A robot's lifting carriage runs on rollers up two aluminium columns. The columns are too soft for the rollers, so each needs a separate track.

- Datum: the column's outer face, measured inward.
- The seat on the column's front is flat from 0.5 to 12.5 mm. Its M6 threads lie at 6.5 mm, 35 of them at 120 mm pitch.
- Rollers of 30 mm diameter, 14 mm wide, run on the track's front and back between 15 and 29 mm. Their gap is adjustable.
- A side roller runs on the inner edge, at 28 mm.
- The outermost roller positions are 3,864 mm apart.
- Load: 1.3 kN a roller, in either direction, at 0.48 m/s.
- The holes' positions scatter over the column's length.
- 600 pieces a year, for dry indoor use.

A 30 mm roller under 1.3 kN presses on steel with about 530 MPa, so I choose C45. Bright drawn flat comes straight and smooth enough to roll on, which leaves only sawing to 4,150 mm and drilling. An oil film protects it.

The section is 20 x 30 mm. Part of the width lies on the seat and the rest overhangs as the track. The holes are 6.5 mm off the bar's middle, so the screw heads stand beside the rollers' path and need no counterbores.

A roller on the back face tries to prise the rail off. It acts 21.5 mm from the seat's outer edge and the screw 6 mm, so a screw beside it sees 1.3 x 21.5 / 6 = 4.7 kN. An M6 12.9 screw drawn to 11 kN keeps the joint shut. Holes of 7.5 mm take up the scatter and let the rail be set to the side rollers.

The part in build123d (millimetres):

```python
"""Guide rail.

The origin is the bar's middle, 13 mm inward of the column's outer face; x points to the seat, y outward, z along the bar.
COLUMN_OUT, GUIDE_Y and the second figure of COLUMN_LIP count outward from the robot's middle.
"""

from build123d import *

UP = (0, 0, 1)
AFT = (1, 0, 0)
FORE = (-1, 0, 0)
RIGHT = (0, 1, 0)
HANGS = (Align.CENTER, Align.CENTER, Align.MAX)
COLUMN_OUT = 355
COLUMN_LIP = (168, 342)
GUIDE_Y = 342
GUIDE_T = 20
GUIDE_W = 30
GUIDE_L = 4150
GUIDE_SCREW_Y = (COLUMN_LIP[1] + COLUMN_OUT) / 2
GUIDE_SCREWS = [120 * k for k in range(-17, 18)]  # each is drawn to 11 kN, which keeps the seat shut under a roller beside it
GUIDE_HOLE = 7.5  # wide holes take up the scatter over four metres; the heads stand beside the rollers' track, not sunk


def at(x, y, z, way=UP, across=None):
    """A place whose z axis points along way: out of the work, for a screw or a hole."""
    return Location(Plane((x, y, z), x_dir=across or (RIGHT if abs(way[0]) > 0.9 else AFT), z_dir=way))


def holes(places, d, depth):
    """Holes in the open part, each running into it from its place."""
    with Locations(*places):
        Cylinder(d / 2, depth, align=HANGS, mode=Mode.SUBTRACT)


seats = [at(-GUIDE_T / 2, GUIDE_SCREW_Y - GUIDE_Y, z, FORE) for z in GUIDE_SCREWS]
with BuildPart() as rail:
    with BuildSketch():
        RectangleRounded(GUIDE_T, GUIDE_W, 1)
    extrude(amount=GUIDE_L / 2, both=True)
    holes(seats, GUIDE_HOLE, GUIDE_T)

result = rail.part
```
